- Closes the right side of a drone's thick, wing-shaped body, and ties front and rear skins together there.
- Above it, a removable cover closes the side from height 879.5 up.
- Heights are from the ground. The side leans: 472 mm from the body's middle at height 880, 410 mm at height 170.
- The skins' outer faces are 125 mm either side of centre at the top. They curve in at 1,600 mm radius to 87 mm at height 549, then run straight to 3 mm at height 170. Skin and glue take 0.4 mm.
- A strobe's lead passes at height 428 and an antenna's at 252, each with a connector under 14 mm.
- The antenna's base has two 2.9 mm screws, 10 mm either side of its lead and 14 mm above it. They pass through the panel and bite in an 8 mm plastic block bonded inside it.
- Rain and slipstream outside.
- Five a year.

The panel needs little strength but a good bond to both skins. It is one 0.4 mm sheet of 5052-H32, laser-cut, with 12 mm tabs bent along both edges at 1 mm radius.

A brake makes straight bends, and the upper skin is curved. I split the bond there into five tabs of about 60 mm on each edge. Over that length a 1,600 mm curve departs from straight by only 0.3 mm, which the glue and the thin skin take up. Below, where the skin is straight, one 314 mm tab does the job.

Between the tabs, and for 61 mm below the last, the panel's edge stands 1.5 mm off the skins. These slots would let rain in, so I have them filled from outside with polyurethane sealant once both skins are bonded. The top edge lies at height 878.9, which leaves a 0.6 mm seam under the cover; 2.5 mm lower, it would leave 3.1 mm open. The seam is taped over once the cover is on, and again each time the cover has been off.

Both lead holes are 14 mm, so connectors pass, and two 3.4 mm holes take the antenna's screws. The flat middle has no stiffener and may drum in the slipstream, which a flight test must show.

The part in CadQuery (millimetres):

```python
"""Body side."""

import cadquery as cq
from math import cos, degrees, hypot, radians, sin

BOND = 0.1  # glue line
M3_HOLE = 3.4
NOSE_Z, TAIL_Z = 1200, 170
BODY_ARCS = [(66, 50), (235, 25), (720, 15), (1600, 12.5)]  # radius and turn, from the nose down; straight from there
LAND = 1.5  # flat between two rolled arcs
SKIN = 0.3
SIDE_X, SIDE_SEAM_Z, TAIL_X = 472, 880, 410
SHEET = 0.4
BEND_R = 1
TAB = 12
SIDE_TABS = [(371.5, 433), (439, 498), (504, 563), (569, 628), (634, 694), (706, 1020)]  # along the skin from the nose; the first starts 0.6 under the cover, and the slots between them are sealed
LEAD_HOLE = 14
STROBE_Z = 428
WHIP_Z = 252
WHIP_SCREW = (10, -14)
SIDE_LEAN = degrees((SIDE_X - TAIL_X) / hypot(SIDE_X - TAIL_X, SIDE_SEAM_Z - TAIL_Z))


def body_stretches():
    """The half section from the nose down: (start along the skin, length, radius or 0)."""
    run, out = 0, []
    for radius, turn in BODY_ARCS:
        out += [(run, LAND, 0), (run + LAND, radius * radians(turn), radius)]
        run += LAND + radius * radians(turn)
    return out + [(run, NOSE_Z, 0)]


def on_body(run, inset=0):
    """y, z and slope of the section, so far along the skin from the nose and so far under it."""
    y, z, slope = 0, NOSE_Z, 0
    for start, length, radius in body_stretches():
        step = min(max(run - start, 0), length)
        turn = step / radius if radius else 0
        chord = 2 * radius * sin(turn / 2) if radius else step
        y, z, slope = y + chord * cos(slope + turn / 2), z - chord * sin(slope + turn / 2), slope + turn
    return y - inset * sin(slope), z - inset * cos(slope), slope


def aft_run(z):
    """How far along the skin a height on its straight aft part lies."""
    start = body_stretches()[-1][0]
    return start + (on_body(start)[1] - z) / sin(on_body(start)[2])


TAIL_RUN = aft_run(TAIL_Z)
UNDER_SKIN = SKIN + BOND


def flange(a, b, thick, high):
    """A flange bent up from the edge a-b of a web that lies on z = 0, on that edge's right; high is taken over the web."""
    edge = cq.Vector(*b, 0) - cq.Vector(*a, 0)
    outer = BEND_R + thick
    mid = sin(radians(45))
    return (
        cq.Workplane(cq.Plane(origin=(*b, 0), xDir=(edge.y, -edge.x, 0), normal=(-edge.x, -edge.y, 0)))
        .moveTo(0, 0)
        .threePointArc((outer * mid, outer - outer * mid), (outer, outer))
        .lineTo(outer, high)
        .lineTo(BEND_R, high)
        .lineTo(BEND_R, outer)
        .threePointArc((BEND_R * mid, outer - BEND_R * mid), (0, thick))
        .close()
        .extrude(edge.Length)
    )


def tabbed_web(tabs, thick, bottom, height):
    """A web inside the body's section with a bonding tab along each stretch of skin in tabs; bottom is further corners of its right half."""

    def point(run):
        y, z, _ = on_body(run, UNDER_SKIN + BEND_R + thick)
        return y, height(z)

    half = [*(point(run) for tab in tabs for run in tab), *bottom]
    web = cq.Workplane("XY").polyline(half[::-1] + [(-y, z) for y, z in half]).close().extrude(thick)
    for first, last in tabs:
        (y0, z0), (y1, z1) = point(first), point(last)
        web = web.union(flange((y1, z1), (y0, z0), thick, TAB))
        web = web.union(flange((-y0, z0), (-y1, z1), thick, TAB))
    return web


WHIP_SCREWS = [(side * WHIP_SCREW[0], WHIP_SCREW[1]) for side in (1, -1)]


def down_side(z):
    """A height from the ground, as a distance along the leaning panel from height 880; the sheet's upper edge lies 1.1 mm below that."""
    return (z - SIDE_SEAM_Z) / cos(radians(SIDE_LEAN))


y, z, _ = on_body(TAIL_RUN - 11, UNDER_SKIN + BEND_R + SHEET)
side = (
    tabbed_web(SIDE_TABS, SHEET, bottom=[(y, down_side(z))], height=down_side)
    .pushPoints([(0, down_side(STROBE_Z)), (0, down_side(WHIP_Z))])
    .circle(LEAD_HOLE / 2)
    .cutBlind(SHEET)
    .pushPoints([(x, down_side(WHIP_Z) - y) for x, y in WHIP_SCREWS])
    .circle(M3_HOLE / 2)
    .cutBlind(SHEET)
)

result = side
```
